- Hook that holds a row of trays on a deck. It drops between two trays and rises 16 mm to let them pass.
- Datum: the driving plate's rear face for depths, the deck's top for heights, with the finger down.
- Plate: M3 threads 45 and 65 mm below the deck's top, one above the other, entered from the rear.
- The deck is 15 mm thick, with a 20 x 20 mm opening, its corners rounded by 6 mm, centred 6 mm behind the plate.
- A guide strip 6 mm high lies from 60.7 to 70.7 mm deep.
- Trays are 9 mm high and begin at 71 mm. Their cut corners leave a gap 12.4 mm wide, down to 75 mm.
- Sideways load: up to eleven trays, 1.2 kg, at 1 g, so 12 N.
- It must not mark the trays. 40 a year.

Seen from the side this is one flat outline, so I mill it in one clamping from 12 mm acetal plate, and drill the screw holes in a second. Acetal slides on the trays without marking them. Such plate is sold over its nominal thickness, often by more than the 12.4 mm gap has to spare, so I first face it to 12 mm in the same clamping. That leaves 0.2 mm on each side.

A post of 12 x 12 mm comes up through the deck with 4 mm of air on each side and 3.2 mm at the corners. From its top an arm 5.5 mm high reaches to 74.5 mm, passing 1.5 mm above the guide strip. At its end a nose 3 mm thick drops to 2 mm above the deck, and stays 0.5 mm clear of the cut corner's floor. Raised by 16 mm, it passes 9 mm over the trays.

The row's 12 N bends the arm sideways over about 60 mm: 12 x 60/(5.5 x 12²/6) = 5.5 MPa, which is low for acetal. The inner corners have a 2.1 mm radius, so a 4 mm cutter can follow them. Two clearance holes take the M3 screws. Their play lets the nose tilt sideways by 0.4/20 x 60 = 1.2 mm, more than the 0.2 mm beside it, so the finger is set in the gap between two trays before the screws are tightened.

The model, in CadQuery:

```python
"""Stop finger. Hook that reaches back over the front guide. Down, its nose stands between two trays and holds the row; up, it clears them by 9.
y runs up from 42 below the deck's top; z = 0 is the driving plate's rear face, and depths run toward -z."""

import cadquery as cq

CLEAR = {3: 3.4, 4: 4.5, 5: 5.5, 6: 6.6}

BEAM_Y = 302
SLIDE_Z = 35
SLIDE_T = 10
SLIDE_TOP = SLIDE_Z + SLIDE_T
HEAD_PLATE_T = 8
MINI_H = 13
NOZZLE_Z = 39
TRACK_Y = BEAM_Y - SLIDE_TOP - HEAD_PLATE_T - NOZZLE_Z
TRAY_SIZE = (24, 32, 9)
TRAY_CORNER = (6.2, 4)
HANGER_T = 10
CAM_X = 234
CAM_Y = 95
CAM_RAIL = (30, -25)
YOKE_T = 5
YOKE_Z = -HANGER_T - MINI_H
FINGER_W, FINGER_Y, FINGER_SCREW_Y = 12, (-29, 55), (-23, -3)
FINGER_ARM_T, NOSE_T, NOSE_L = 5.5, 3, 5.5  # the nose drops between the corners of two trays
FINGER_SPOT = (CAM_X + CAM_RAIL[0], CAM_Y - YOKE_Z + YOKE_T + FINGER_W / 2)
FINGER_REACH = TRACK_Y - TRAY_SIZE[1] / 2 + TRAY_CORNER[1] - 0.5 - (FINGER_SPOT[1] - FINGER_W / 2)

arm_y, nose_z = FINGER_Y[1] - FINGER_ARM_T, NOSE_T - FINGER_REACH
outline = [
    (0, FINGER_Y[0]),
    (0, FINGER_Y[1]),
    (-FINGER_REACH, FINGER_Y[1]),
    (-FINGER_REACH, arm_y - NOSE_L),
    (nose_z, arm_y - NOSE_L),
    (nose_z, arm_y),
    (-FINGER_W, arm_y),
    (-FINGER_W, FINGER_Y[0]),
]

finger = (
    cq.Workplane("ZY")
    .polyline(outline)
    .close()
    .extrude(FINGER_W / 2, both=True)
    .edges("|X")
    .filter(lambda e: abs(e.Center().y - arm_y) < 0.01)
    .fillet(2.1)
    .edges("|X")
    .filter(lambda e: abs(e.Center().y - FINGER_Y[1]) < 0.01)
    .chamfer(1.5)
    .copyWorkplane(cq.Workplane("XY"))
    .pushPoints([(0, y) for y in FINGER_SCREW_Y])
    .hole(CLEAR[3], FINGER_W)
)

result = finger
```
